Design the round nose on a servo motor's flange. It centres the motor in the machine, keeps oil out and holds the front bearing. Measure from the flange face, plus toward the shaft end.

Machine: 30 H7 bore, 10 deep; pilot fit over the first 2.5 mm, running within 0.04 mm of the shaft. A 27.5 × 1.5 O-ring seals it. Bearing: outer ring 19 across, standing 2.0 proud; it must be held against 54 N of outward thrust plus about 23 N of spring load. In front of it turns a clip, 14 across, up to 3.1. Lip seal: 8 × 14 × 4, flush with the nose. A shaft shoulder at 8.8 must stay clear in front. The flange has three M2 threads, 4.8 deep, on a 22.5 circle at 90°, 210° and 330°. We build 20,000 a year.

Pilot and bearing recess decide the run-out, so I turn both in one chucking from 6061 bar. The recess, 19 mm across, slips over the proud part of the bearing and centres the piece on it.

The housing starts 0.3 mm off the flange. Without that gap it could land on the flange before it pressed on the bearing. It bears on the outer ring from 16 mm diameter outward; the 16 mm room inside runs to 3.4 mm and clears the clip by 0.3 mm.

The nose ends at 8 mm, 0.8 mm short of the shaft's shoulder. The lip seal sits in a 14 mm bore against a stop. In front of the pilot the outside drops to 29.6 mm, with a groove 2 mm wide and 27.5 mm across its floor, which squeezes the O-ring 0.25 mm in the bore.

Three M2 screws share 77 N, 26 N each. Their heads are sunk 2.2 mm, which leaves 0.5 mm of wall to the groove. The screw holes run from the oil side through to the gap at the flange, past both O-ring and lip seal, so the heads must be bedded in sealant.

CAD program (CadQuery, mm):

```python
"""Seal housing. The bright boss: it centres on the front bearing, clamps its outer ring and carries the lip seal."""

import math
import cadquery as cq

LEAD_IN = 0.3
PILOT_D, PILOT_L, NOSE_D, BOSS_L = 30, 2.5, 29.6, 8  # pilot 30 h7, standard face of 40 mm servos
O_RING, GROOVE_W, GROOVE_AT = (27.5, 1.5), 2, 6.3
SEAL = (8, 14, 4)  # lip seal
CLIP_ROOM_D, CLIP_ROOM_L, SEAL_STOP_D = 16, 3.4, 11
BOSS_PCD = 22.5
BOSS_SINK = (4, 2.2)
CLAMP_GAP = 0.3  # to the flange face: the screws bear on the outer ring even if it is 0.12 narrow and both seats are 0.05 deep
FRONT_BEARING = (8, 19, 6)
BEARING_PROUD = 2
COLUMN_HOLE = 2.2
BOSS_ANGLES = (90, 210, 330)


def polar(r, angle):
    return (r * math.cos(math.radians(angle)), r * math.sin(math.radians(angle)))


def ring_of(r, angles):
    return [polar(r, a) for a in angles]


def section(points):
    """Half section of a round piece: (radius, z) corners."""
    return cq.Workplane("XZ").polyline(points).close()


def boss_outside():
    pilot, nose, groove = PILOT_D / 2, NOSE_D / 2, O_RING[0] / 2
    return [(pilot - 0.1, CLAMP_GAP), (pilot, CLAMP_GAP + 0.1), (pilot, PILOT_L - 0.2), (nose, PILOT_L), (nose, GROOVE_AT - GROOVE_W / 2), (groove, GROOVE_AT - GROOVE_W / 2),
            (groove, GROOVE_AT + GROOVE_W / 2), (nose, GROOVE_AT + GROOVE_W / 2), (nose, BOSS_L - LEAD_IN), (nose - LEAD_IN, BOSS_L)]


seal, seat = SEAL[1] / 2, FRONT_BEARING[1] / 2
housing = (
    section([*boss_outside(), (seal + LEAD_IN, BOSS_L), (seal, BOSS_L - LEAD_IN), (seal, BOSS_L - SEAL[2]), (SEAL_STOP_D / 2, BOSS_L - SEAL[2]), (SEAL_STOP_D / 2, CLIP_ROOM_L),
             (CLIP_ROOM_D / 2, CLIP_ROOM_L), (CLIP_ROOM_D / 2, BEARING_PROUD), (seat, BEARING_PROUD), (seat, CLAMP_GAP + LEAD_IN), (seat + LEAD_IN, CLAMP_GAP)])
    .revolve(360, (0, 0, 0), (0, 1, 0))
    .faces(">Z").workplane(origin=(0, 0, BOSS_L))
    .pushPoints(ring_of(BOSS_PCD / 2, BOSS_ANGLES))
    .cboreHole(COLUMN_HOLE, BOSS_SINK[0], BOSS_SINK[1])
)

result = housing
```
